Design a two-bladed drone propeller that turns clockwise seen from above. A pilot presses it on by hand and turns it a quarter to lock. Heights are in mm from the top of the motor's bell.

- The adapter has a flange 23.5 across and 2 high. Above it is a post with a 10° cone, 13.1 across at 5.0 and 12.1 at 7.8.
- Two lugs on the post, 4 wide and 18 over their ends, hold down from height 9.0 and end at 11.5.
- After the turn, two sprung wings of the same plan rise at right angles to the lugs, between 6.3 and 8.7, and must lock the propeller.
- Drag must push it toward its stop.
- It must not go over the other hand's lugs, 5.5 wide and 16 over their ends.
- Thrust 12 N at 7,100 rpm. The next rotor's axis is 305 away.
- 9,000 a year.

At 7,100 rpm the blades' own pull, which I estimate at 260 N each, outweighs the 12 N of thrust. PA6-GF30 has the strength and stiffness for it, and injection moulding repeats the blade's shape.

The diameter is 293 mm, which leaves 12 mm to an equal neighbour. The chord is widest, 29.5 mm, between 42 and 60 mm from the axis. Blade thickness falls from about 3.8 mm at the hub to 1.2 mm at the tip. The pitch is 132 mm; within 41 mm of the axis the blade's angle stays at 27 degrees.

A 3 mm web across the 29 mm hub ties the blades together. It has a conical seat for the post, which centres the propeller, and two notches with 0.15 mm of play round the lugs. The lugs pass these notches and run a quarter turn over the web to a stop, on the side toward which drag turns the propeller. The wings then rise into the empty notches.

The other hand's lugs are wider than the notches, so they don't enter.

CAD program (CadQuery, mm):

```python
"""Propeller B. z = 0 lies 16.5 below the top of the motor's bell."""

import math
import cadquery as cq

BELL_TOP = 16.5
HUB_D = 29
HUB_TOP = 28
POST_D, SEAT_TAPER, SEAT_TOP, SKIRT_BORE, WEB_Z, LUG_Z = 12, 10, 24.3, 24, 22.5, 25.5
LUGS, LUG_PLAY = {1: (5.5, 16), -1: (4, 18)}, 0.15  # width and span for each hand: neither passes the other's notches
PROP_D, PROP_PITCH = 293, 132
BLADE_Z = 22.5
BLADE = [(10, 16, 4.6), (19, 15.5, 3.7), (29, 24, 2.9), (42, 29.5, 2.6), (60, 29.5, 2.3), (82, 26, 2), (104, 22, 1.8), (124, 17.5, 1.6), (138, 13, 1.4), (PROP_D / 2, 7, 1.2)]  # radius, chord, thickness


def sin(degrees):
    return math.sin(math.radians(degrees))


def cos(degrees):
    return math.cos(math.radians(degrees))


def tan(degrees):
    return math.tan(math.radians(degrees))


def turned(profile):
    """A body of revolution about z from (radius, z) corners."""
    return cq.Workplane("XZ").polyline(profile).close().revolve(360, (0, 0, 0), (0, 1, 0))


Z = cq.Vector(0, 0, 1)


def seat_radius(z):
    """The cone on the adapter's post and in the hub, which centres the propeller."""
    return POST_D / 2 + 0.05 + (SEAT_TOP - z) * tan(SEAT_TAPER)


def blade_chord(r, chord, hand):
    """Leading and trailing edge of the flat underside, as (r, y, z). hand 1 turns counter-clockwise seen from above."""
    angle = min(math.degrees(math.atan(PROP_PITCH / (2 * math.pi * r))), 27)
    return [cq.Vector(r, hand * share * chord * cos(angle), BLADE_Z + share * chord * sin(angle)) for share in (0.42, -0.58)]


def blade(hand):
    sections = []
    for r, chord, thickness in BLADE:
        nose, tail = blade_chord(r, chord, hand)
        nose_top, tail_top = nose + Z * 0.9, tail + Z * 0.7
        crest = cq.Edge.makeSpline([tail_top, tail + (nose - tail) * 0.62 + Z * thickness, nose_top], parameters=[0, 0.62, 1])
        sections.append(cq.Wire.assembleEdges([
            cq.Edge.makeLine(nose, tail),
            cq.Edge.makeLine(tail, tail_top),
            crest,
            cq.Edge.makeLine(nose_top, nose),
        ]))
    return cq.Workplane(obj=cq.Solid.makeLoft(sections))


hand = -1

(width, span), r, foot = LUGS[hand], HUB_D / 2, BELL_TOP + 0.1

hub = turned([(0, foot), (r - 0.08, foot), (r, BLADE_Z), (r - 0.07, HUB_TOP - 0.5), (r - 0.5, HUB_TOP), (0, HUB_TOP)])
bore = turned([(0, foot), (SKIRT_BORE / 2 + 0.1, foot), (SKIRT_BORE / 2, WEB_Z - 0.8), (SKIRT_BORE / 2 - 0.8, WEB_Z), (seat_radius(WEB_Z), WEB_Z), (seat_radius(SEAT_TOP), SEAT_TOP),
               (seat_radius(SEAT_TOP), LUG_Z), (seat_radius(SEAT_TOP) + 0.05, HUB_TOP), (0, HUB_TOP)])

notch_r, notch_y = span / 2 + LUG_PLAY, width / 2 + LUG_PLAY
notch_x = math.sqrt(notch_r**2 - notch_y**2)
notches = (
    cq.Workplane("XY", origin=(0, 0, WEB_Z))
    .moveTo(-notch_x, -notch_y)
    .lineTo(notch_x, -notch_y)
    .threePointArc((notch_r, 0), (notch_x, notch_y))
    .lineTo(-notch_x, notch_y)
    .threePointArc((-notch_r, 0), (-notch_x, -notch_y))
    .close()
    .extrude(LUG_Z - WEB_Z)
    .edges("|Z")
    .fillet(0.4)
)

# the lugs' two ways
way = (
    cq.Workplane("XY", origin=(0, 0, LUG_Z))
    .center(span / 2 - width / 2, hand * (span / 2 - width / 2 - LUG_PLAY - 0.05))
    .rect(span, span)
    .extrude(HUB_TOP - LUG_Z)
)
ways = way.union(way.rotate((0, 0, 0), (0, 0, 1), 180)).intersect(
    cq.Workplane("XY", origin=(0, 0, LUG_Z)).circle(span / 2 + LUG_PLAY + 0.05).extrude(HUB_TOP - LUG_Z)
)

one_blade = blade(hand)
result = (
    hub.union(one_blade)
    .union(one_blade.rotate((0, 0, 0), (0, 0, 1), 180))
    .cut(bore)
    .cut(notches)
    .cut(ways)
)
```
